Please design the piece that anchors a pneumatic rehabilitation glove on the left wrist. It must close on wrists of 160 to 180 mm girth and go on a clenched hand.

Datum: the back of the hand behind the middle knuckle; x toward the fingers along the forearm, y toward the little finger. Five cloth strips lie on it, each lapping 10 mm back from these points (the middle one 14.5 mm), headed toward the thumb side by the angle given:
- index (-27, -21), 17 degrees
- middle (-17, -1), 12
- ring (-18, 20), 7
- little (-21.5, 42), 5
- thumb (-44, -49), 39

The thumb strip is 38 mm wide, the others 19 to 21 mm.

A hook patch of 36 x 24 x 1 mm sits under the closure at (-91, -19). A hooked tab from the thumb's web lands at (-15, -39.5), headed 28 degrees to the thumb side. Its hooks are 33 mm long and widen from 8 to 18 mm toward the web. The tab's elastic strap, 20 x 1 mm, comes back along the palm and is sewn to the outside of this piece, with the middle of its end at (-73, -8.5). Expect sweat and damp wiping. We need 20,000 a year.

The wrap has to hold five strips in place, adjust to the wrist and leave the palm open for clenched fingers. One piece does all three. It runs from the back of the hand down the little finger's side, across the heel of the palm and up behind the thumb, ending in a tongue under its own flap.

It is a 2 mm loop-faced laminate, cut on a steel-rule die. The loop face lets the hooks grip anywhere, so no second loop patch is needed. The tongue is 42 mm wide and the hook patch 36 mm long, which leaves 3 mm at each side.

The fold lines at the little finger's side slant by 16 degrees, so the cuff narrows from hand to wrist. As drawn it is about 200 mm round inside; smaller wrists pull the tongue further through.

A land runs out toward the thumb's web for the hooked tab, and a notch behind it leaves the thumb free. The inside corners at the land and the notch are rounded, by 10 and 3 mm. On the palm the strap laps the front edge by 11 mm, which leaves room for its seam.

The two inside corners at the root of the tongue, at (-70, -26) and (-112, 30) on the palm, are drawn sharp. They turn by only 24 to 29 degrees, but every pull on the tongue works at them. Two more, at (-115, 19) on the back and (-50, 44) on the palm, turn by 22 and 23 degrees and are sharp too; the first lies in the same line of pull. Round all four to 10 mm before the die is made.

The model, in CadQuery:

```python
"""Wrist wrap."""

import math
import cadquery as cq

WRAP = 2
HOOK_TAPE = 1
HAND_DEPTH, CUFF_TAPER = 38, 16
WRAP_SECTION = ((59, 0, 2, CUFF_TAPER), (66, -HAND_DEPTH, 6, CUFF_TAPER), (-40, -HAND_DEPTH, 8, 0), (-40, -WRAP - HOOK_TAPE, 6, 0))
TONGUE_FRONT, TONGUE_BACK, TONGUE_END, PALM_FRONT = -70, -112, 2, -50
HALF_SPACE = 1000  # side of the boxes that part the flat cloth at its folds


class Fold:
    """A point of its middle line, the way across it, and how far it turns toward the skin."""

    def __init__(self, x, y, way, angle, radius):
        self.x, self.y, self.way, self.angle, self.radius = x, y, way, angle, radius


def spot(frame, x=0, y=0, z=0):
    return cq.Vector(*(frame * cq.Location((x, y, z))).toTuple()[0])


def fold_width(fold, thickness):
    return math.radians(abs(fold.angle)) * (fold.radius + thickness / 2)


def fold_reach(fold, thickness):
    """How far a fold's outer face runs from where it leaves the flat to its sharp corner."""
    return (fold.radius + thickness * (fold.angle > 0)) * math.tan(math.radians(abs(fold.angle)) / 2)


def fold_frame(fold):
    return cq.Location((fold.x, fold.y, 0), (0, 0, 1), fold.way)


def over(fold, thickness, share=1.0):
    """What a fold does to the flat cloth that lies beyond that share of its width."""
    width, centre = fold_width(fold, thickness), -fold.radius - thickness if fold.angle > 0 else fold.radius
    turn = cq.Location((-width / 2, 0, centre), (0, 1, 0), fold.angle * share)
    return fold_frame(fold) * turn * cq.Location((width / 2 - width * share, 0, -centre)) * fold_frame(fold).inverse


def folds_through(corners, thickness):
    """The folds that lead cloth from the origin toward +y through corners, and then toward +y again; and for each facet, the frame of the flat pattern."""
    points = [(0, y, z) for y, z, *_ in corners]
    points.append((0, points[-1][1] + 1, points[-1][2]))
    folds, facets = [], [cq.Location()]
    for point, after, (*_, radius, slant) in zip(points, points[1:], corners):
        line = facets[-1].inverse * cq.Location(point, (0, 0, 1), slant)
        along = spot(line, 1) - spot(line)
        way = 90 + math.degrees(math.atan2(along.y, along.x))
        across = cq.Location(spot(line), cq.Vector(0, 0, 1), way)
        ahead = spot(across.inverse * facets[-1].inverse, *after)
        fold = Fold(0, 0, way, math.degrees(math.atan2(-ahead.z, ahead.x)), radius)
        middle = spot(across, fold_width(fold, thickness) / 2 - fold_reach(fold, thickness))
        fold.x, fold.y = middle.x, middle.y
        folds.append(fold)
        facets.append(facets[-1] * over(fold, thickness))
    return folds, facets


WRAP_FOLDS, (_, _, PALM, _, TONGUE) = folds_through(WRAP_SECTION, WRAP)


def unrolled(facet, z, *corners):
    """Corners on a level facet of the wrap, as they lie in its flat pattern."""
    return [(*(round(v, 1) for v in spot(facet.inverse, x, y, z).toTuple()[:2]), *radius) for x, y, *radius in corners]


WRAP_OUTLINE = (
    (-57, -72.5, 3), (-136, -40, 7), (-128, -24), (-122, -9), (-115, 19),  # flap and cuff
    *unrolled(PALM, -HAND_DEPTH, (TONGUE_BACK, 30)),
    *unrolled(TONGUE, -WRAP - HOOK_TAPE, (TONGUE_BACK, TONGUE_END, 5), (TONGUE_FRONT, TONGUE_END, 5)),
    *unrolled(PALM, -HAND_DEPTH, (TONGUE_FRONT, -26), (PALM_FRONT, 10, 20), (PALM_FRONT, 44)),
    (-17, 49), (-12, 20), (-10, -22, 10), (18, -46, 5), (9, -63, 5), (-27.5, -36, 3),  # knuckles, the land for the tab, and the way for the thumb
)


def blank(outline):
    face = cq.Face.makeFromWires(cq.Wire.makePolygon([cq.Vector(*corner[:2], 0) for corner in outline], close=True))
    for x, y, radius in (corner for corner in outline if len(corner) == 3):
        nearest = min(face.Vertices(), key=lambda v: math.hypot(v.X - x, v.Y - y))
        face = face.fillet2D(radius, [nearest])
    return face


def rolled(face, fold, thickness):
    """The cloth inside a fold: for each stretch between two corners of its outline, its cross sections."""
    half, outline = fold_width(fold, thickness) / 2, face.moved(fold_frame(fold).inverse).outerWire()
    marks = sorted({-half, half, *(round(corner.X, 2) for corner in outline.Vertices() if abs(corner.X) < half - 0.3)})
    segments = []
    for edge in outline.Edges():
        steps = 1 if edge.geomType() == "LINE" else 16
        points = [edge.positionAt(k / steps) for k in range(steps + 1)]
        segments += zip(points, points[1:])
    for start, end in zip(marks, marks[1:]):
        sections, steps = [], max(round((end - start) / 6), 4)
        for x in (start + (end - start) * k / steps for k in range(steps + 1)):
            ys = [a.y + (b.y - a.y) * (x - a.x) / (b.x - a.x) for a, b in segments if (a.x < x) != (b.x < x)]
            corners = [(x, min(ys), 0), (x, max(ys), 0), (x, max(ys), -thickness), (x, min(ys), -thickness)]
            section = cq.Wire.makePolygon([cq.Vector(*corner) for corner in corners], close=True)
            sections.append(section.moved(over(fold, thickness, (x + half) / (2 * half)) * fold_frame(fold)))
        yield sections


def draped(outline, wings, thickness):
    """Flat cloth laid over its folds. Each wing is a row of folds outward from the facet that stays at z = 0."""
    blank_face = blank(outline)
    flat = cq.Solid.extrudeLinear(blank_face, cq.Vector(0, 0, -thickness))
    half_space = cq.Workplane("XY").box(HALF_SPACE, HALF_SPACE, HALF_SPACE).val()

    def facet(past, before):
        piece = cq.Workplane(obj=flat)
        for fold, side in [(f, 1) for f in past] + [(f, -1) for f in before]:
            middle = side * (fold_width(fold, thickness) + HALF_SPACE) / 2
            piece = piece.intersect(half_space.moved(fold_frame(fold) * cq.Location((middle, 0, 0))))
        return piece.val()

    cloth = cq.Workplane(obj=facet([], [wing[0] for wing in wings]))
    for wing in wings:
        frame = cq.Location()
        for k, fold in enumerate(wing):
            for sections in rolled(blank_face, fold, thickness):
                cloth = cloth.union(cq.Solid.makeLoft([section.moved(frame) for section in sections]))
            frame = frame * over(fold, thickness)
            cloth = cloth.union(facet([fold], wing[k + 1 : k + 2]).moved(frame))
    return cloth


result = draped(WRAP_OUTLINE, [WRAP_FOLDS], WRAP)
```
